Dust must stay out of the back of a gimbal motor, and this part closes it without standing above the mounting face, from which all depths here count. It lies in a recess 2.0 mm deep, a 38.2 mm circle with two arms 18.6 mm wide, at 135 and 225 degrees, that run out through the edge of the back at 28 mm radius and are open there, with four M2 threads on a 31 mm circle, at 0, 90, 180 and 270 degrees. Angles run clockwise as seen from outside. Under each arm a 16.3 mm channel holds a circuit board at 4.2 mm and a socket, its mouth at 27.3 mm radius: 8 mm wide and up to 1.3 mm at 135 degrees, 8.25 mm wide and up to 2.2 mm at 225, both with solder tabs beyond radius 25.3 mm; in the middle turn a 14.96 mm shaft, ending at 0.5 mm, and a 23 mm magnet, ending at 1.5 mm. 1,500 a year.

The cover has to shut three openings: round the shaft, and beside each socket. Flat sheet can't fill the channels, so it is milled from 6061-T6 flat bar, turned over for the countersinks, and anodised. Aluminium also leaves the magnet's field alone.

It is 1.8 mm thick and lies 0.2 mm below the mounting face. A 38 mm disc with two 18.4 mm wings fits the recess with 0.1 mm all round. The 15.6 mm hole clears the shaft by 0.3 mm.

Inside, a 24.5 mm recess thins the plate to 0.9 mm, 0.4 mm from the magnet. A pocket of the same depth clears the taller socket by 0.2 mm.

On each wing two tabs, 1.4 mm thick, rise into the channel on both sides of the socket. They stop 0.15 mm from socket, walls and board, and stand just behind the solder tabs. Countersunk M2 screws stay below the face.

CAD program (OpenSCAD, mm):

```openscad
// Rear cover.
//
// z = 0 is its outer face, 0.2 mm below the mounting face, and z runs into the motor.

$fn = 192;

BREAK = 0.2;
BACK_D = 56;
PATTERN_HOLES = 4;
CHANNEL_W = 16.3;  // its walls locate the board
CHANNEL_Z = 5.2;
SENSOR_ANGLE = 135;
PHASE_ANGLE = 225;
BAY_ANGLES = [SENSOR_ANGLE, PHASE_ANGLE];
BOARD_FROM = 12;
BOARD_TO = 28;
BOARD_T = 1;
SENSOR_SOCKET = [4.25, 8, 2.9, 6, 1];  // JST SH: depth, width, height, ways, pitch
PHASE_SOCKET = [6.1, 8.25, 2, 3, 1.5];  // Molex Pico-Lock: depth, width, height, ways, pitch
M2_CLEAR_D = 2.2;
M2_SINK_D = 4.5;
COVER_D = 38;
COVER_Z = 0.2;
COVER_T = 1.8;
COVER_HOLE_D = 15.6;
COVER_RECESS_D = 24.5;
COVER_SKIN_T = 0.9;
COVER_PCD = 31;
WING_W = 18.4;
WING_ROOT_R = 2.5;
WING_TIP_R = 1.5;
TAB_FROM = 23.9;  // behind the sockets' solder tabs
TAB_TO = 25.3;
TAB_GAP = 0.15;
SOCKET_ROOM_FROM = 20.5;  // over the taller socket
SOCKET_ROOM_R = 2.5;
TAB_W = CHANNEL_W - 2 * TAB_GAP;
TAB_TOP = CHANNEL_Z - BOARD_T - TAB_GAP - COVER_Z;
TAB_NOTCHES = [for (socket = [SENSOR_SOCKET, PHASE_SOCKET]) socket[1] + 2 * TAB_GAP];

eps = 0.01;
thin = 0.001;  // slice that starts a hull

// A convex outline as a plate, its lower edge chamfered.
module plate() {
    hull() {
        linear_extrude(thin) offset(delta = -BREAK) children();
        translate([0, 0, BREAK]) linear_extrude(COVER_T - BREAK) children();
    }
}

module wing_sketch() {
    offset(r = WING_TIP_R) offset(delta = -WING_TIP_R)
        intersection() {
            circle(BACK_D / 2);
            translate([0, -WING_W / 2]) square([BACK_D, WING_W]);
        }
}

// Fills the corner between the disc and a wing, leaving the root fillet.
module wing_root() {
    y = WING_W / 2 + WING_ROOT_R;
    x = sqrt(pow(COVER_D / 2 + WING_ROOT_R, 2) - y * y);
    difference() {
        linear_extrude(COVER_T) polygon([[0, 0], [x, 0], [x, y]]);
        translate([x, y, -eps]) {
            cylinder(h = COVER_T + 2 * eps, r = WING_ROOT_R);
            cylinder(h = BREAK + eps, r1 = WING_ROOT_R + BREAK + eps, r2 = WING_ROOT_R);
        }
    }
}

module blank() {
    plate() circle(COVER_D / 2);
    for (angle = BAY_ANGLES) rotate(angle) {
        plate() wing_sketch();
        for (side = [0, 1]) mirror([0, side, 0]) wing_root();
    }
}

module centre_hole() {
    translate([0, 0, -eps]) {
        cylinder(h = COVER_T + 2 * eps, d = COVER_HOLE_D);
        cylinder(h = BREAK + eps, r1 = COVER_HOLE_D / 2 + BREAK + eps, r2 = COVER_HOLE_D / 2);
    }
}

module tabs() {
    for (i = [0, 1]) rotate(BAY_ANGLES[i])
        for (side = [0, 1]) mirror([0, side, 0])
            translate([TAB_FROM, TAB_NOTCHES[i] / 2, COVER_T - eps])
                cube([TAB_TO - TAB_FROM, (TAB_W - TAB_NOTCHES[i]) / 2, TAB_TOP - COVER_T + eps]);
}

// room for the sensor's magnet and socket
module recess() {
    translate([0, 0, COVER_SKIN_T]) linear_extrude(COVER_T - COVER_SKIN_T + eps) {
        circle(COVER_RECESS_D / 2);
        rotate(SENSOR_ANGLE) hull()
            for (x = [SOCKET_ROOM_R, BOARD_TO - BOARD_FROM - SOCKET_ROOM_R], side = [-1, 1])
                translate([SOCKET_ROOM_FROM + x, side * (TAB_NOTCHES[0] / 2 - SOCKET_ROOM_R)])
                    circle(SOCKET_ROOM_R);
    }
}

module screw_hole() {
    translate([0, 0, -eps]) {
        cylinder(h = COVER_T + 2 * eps, d = M2_CLEAR_D);
        cylinder(h = (M2_SINK_D - M2_CLEAR_D) / 2 + eps, r1 = M2_SINK_D / 2 + eps, r2 = M2_CLEAR_D / 2);
    }
}

difference() {
    blank();
    centre_hole();
    recess();
    for (k = [0 : PATTERN_HOLES - 1])
        rotate(k * 360 / PATTERN_HOLES) translate([COVER_PCD / 2, 0, 0]) screw_hole();
}
tabs();
```
